Lower case of a 1U rack enclosure with a sliding tray. Datum: centre plane, underside, and the plane of the ears' fronts. Sizes in mm.

- Ears lie against the outsides, 445 apart. M4 threads 64, 84, 104 and 124 behind the datum, 29.8 up.
- Tray guides inside: 3 mm screws from outside at 74, 138, 202 and 266, 27.7 up. Their front pegs (2.9) are 40 ahead, 7 up, and move 1.1 lengthwise.
- Cover rests 42.6 up. M3 threads at (±215.5, 44), (±210, 170), (±215.5, 291).
- Rear panel bears at 339. M3 threads at ±115, 21 up.
- M4 studs on the floor at (±127, 262), (±147, 313), (±131, 313).
- The shut tray must stop at 42, on edges 218.2 to 219.7 out and 23 to 35 up.
- Box with cords up to 95 N, hung from the ears. Indoors, light as possible. 4,000 a year.

One folded sheet can give every neighbour its seat, so the chassis is 1 mm DC01, turret punched, folded five times and powder coated. At 4,000 a year a die for so large a blank is hard to justify.

The walls fold in at the top as 20 mm flanges, which carry the cover and its clinch nuts. A sheet this thin holds too little thread, so all threads are clinch nuts or pressed studs. Ahead of the ears the floor runs on 48 mm with walls only 12 mm high, enough to hold the guides' front pegs. The peg slots are 6 mm long, giving 1.5 mm of play each way for the 1.1 mm asked.

The tray's stop is a tab lanced from each wall and reaching 5 mm inward, so it needs no added piece. The rear edge folds up 8.5 mm to stiffen the floor, and two 20 mm wide tabs rise from it to take the rear panel's screws.

CAD program (CadQuery, mm):

```python
"""Chassis."""

import cadquery as cq

SHEET = 1
BEND_R = 1
BEND = SHEET + BEND_R
RELIEF_W, RELIEF_D = 2, 0.8                 # beside a flange, and past its bend
CLINCH = {3: (4.2, 6.3, 1.5), 4: (5.4, 7.9, 2)}         # self-clinching nuts: hole, body and height, by thread
SINK = {3: (5.5, 4.1), 4: (7.5, 5.2)}       # countersink and its hole, by thread
STUD_D = 4
HEIGHT = 43.6
EAR_SCREWS_Y = (64, 84, 104, 124)           # three of the four: two depths in the rack
EAR_ROW = 8                                 # rows above and below the middle: one ear serves both sides, by its upper row
WALL_X, DEPTH, TOP_FLANGE = 222.5, 340, 20
CASE_Y, HORN_H = (-48, DEPTH - SHEET), 12               # floor and low walls run on before the ears, and carry the guides
SILL_X, SILL_H, SILL_TAB = 200, 8.5, (20, 29)           # stiffens the floor's rear edge, and takes the rear panel's screws
COVER_SCREWS = [(215.5, 44), (210, 170), (215.5, 291)]
RECESS_Y = 313
REAR_SCREW = (115, 21)
BRACKET_X = 159
BRACKET_STUDS = (12, 28)
HOME_Y = 34
CORNER = 2.5
CHEEK_Y = (-50, 8)
SPOOL_D = 64
LOOP_X = BRACKET_X - SPOOL_D / 2
LOOP_Y = 262
GUIDE_SCREWS = (74, 138, 202, 266)
GUIDE_SCREW_Z = 27.7
PEG = (-40, 7)
PEG_SLOT = (6, 3.2)
STOP_W, STOP_L, STOP_Z = 12, 5.5, 29.3                  # a tab lanced from the wall: the cheek meets it at home
STOP_Y = HOME_Y + CHEEK_Y[1] + STOP_W / 2

(y0, y1), x, top = CASE_Y, WALL_X - SHEET / 2, HEIGHT - SHEET
root = y1 - BEND - RELIEF_D

# Right half: floor, wall and top flange
body = (
    cq.Workplane("XZ", origin=(0, y1, 0))
    .moveTo(0, 0)
    .lineTo(WALL_X - BEND, 0)
    .tangentArcPoint((BEND, BEND))
    .lineTo(WALL_X, top - BEND)
    .tangentArcPoint((-BEND, BEND))
    .lineTo(WALL_X - TOP_FLANGE, top)
    .lineTo(WALL_X - TOP_FLANGE, top - SHEET)
    .lineTo(WALL_X - BEND, top - SHEET)
    .tangentArcPoint((BEND_R, -BEND_R))
    .lineTo(WALL_X - SHEET, BEND)
    .tangentArcPoint((-BEND_R, -BEND_R))
    .lineTo(0, SHEET)
    .close()
    .extrude(y1 - y0)
)

# Low walls at the front, with the peg's slot
front = (
    cq.Workplane("YZ")
    .polyline([(y0, HORN_H - CORNER), (y0 + CORNER, HORN_H), (0, HORN_H), (0, HEIGHT), (y0, HEIGHT)])
    .close()
    .extrude(WALL_X)
)
peg_slot = cq.Workplane("YZ").center(*PEG).slot2D(*PEG_SLOT).extrude(WALL_X)
body = body.cut(front).cut(peg_slot)

# Sill and its screw tab
relief = cq.Workplane(origin=(0, root, 0)).box(SILL_X + RELIEF_W, 2 * BEND, SHEET, centered=False)
sill = (
    cq.Workplane("YZ")
    .moveTo(root, 0)
    .lineTo(y1 - BEND, 0)
    .tangentArcPoint((BEND, BEND))
    .lineTo(y1, SILL_H)
    .lineTo(y1 - SHEET, SILL_H)
    .lineTo(y1 - SHEET, BEND)
    .tangentArcPoint((-BEND_R, -BEND_R))
    .lineTo(root, SHEET)
    .close()
    .extrude(SILL_X)
)
tab = cq.Workplane(origin=(REAR_SCREW[0], y1 - SHEET / 2, SILL_H)).box(
    SILL_TAB[0], SHEET, SILL_TAB[1] - SILL_H, centered=(True, True, False)
)
body = body.cut(relief).union(sill).union(tab)

# Screw holes: rear panel, cover, ears and guides
wall = cq.Workplane("YZ", origin=(WALL_X, 0, 0))
body = (
    body.copyWorkplane(cq.Workplane("ZX", origin=(0, y1, 0)))
    .pushPoints([(REAR_SCREW[1], REAR_SCREW[0])])
    .hole(CLINCH[3][0], SHEET)
    .copyWorkplane(cq.Workplane("XY", origin=(0, 0, top)))
    .pushPoints(COVER_SCREWS)
    .hole(CLINCH[3][0], SHEET)
    .copyWorkplane(wall)
    .pushPoints([(y, HEIGHT / 2 + EAR_ROW) for y in EAR_SCREWS_Y])
    .hole(CLINCH[4][0], SHEET)
    .copyWorkplane(wall)
    .pushPoints([(y, GUIDE_SCREW_Z) for y in GUIDE_SCREWS])
    .cskHole(SINK[3][1], SINK[3][0], 90, SHEET)
)

# Stop
stop_r = SHEET / 4
stop_bend = SHEET + stop_r
stop_low = STOP_Z - SHEET / 2
window = cq.Workplane(origin=(x, STOP_Y, STOP_Z - STOP_L)).box(
    SHEET, STOP_W, STOP_L, centered=(True, True, False)
)
stop = (
    cq.Workplane("XZ", origin=(0, STOP_Y + STOP_W / 2, 0))
    .moveTo(WALL_X, STOP_Z + BEND)
    .lineTo(WALL_X, stop_low + stop_bend)
    .tangentArcPoint((-stop_bend, -stop_bend))
    .lineTo(x - STOP_L, stop_low)
    .lineTo(x - STOP_L, stop_low + SHEET)
    .lineTo(WALL_X - stop_bend, stop_low + SHEET)
    .tangentArcPoint((stop_r, stop_r))
    .lineTo(WALL_X - SHEET, STOP_Z + BEND)
    .close()
    .extrude(STOP_W)
)
body = body.cut(window).union(stop)

# Stud holes in the floor
body = (
    body.copyWorkplane(cq.Workplane("XY", origin=(0, 0, SHEET)))
    .pushPoints([(LOOP_X, LOOP_Y)] + [(BRACKET_X - s, RECESS_Y) for s in BRACKET_STUDS])
    .hole(STUD_D, SHEET)
)

result = body.mirror("YZ", union=True)
```
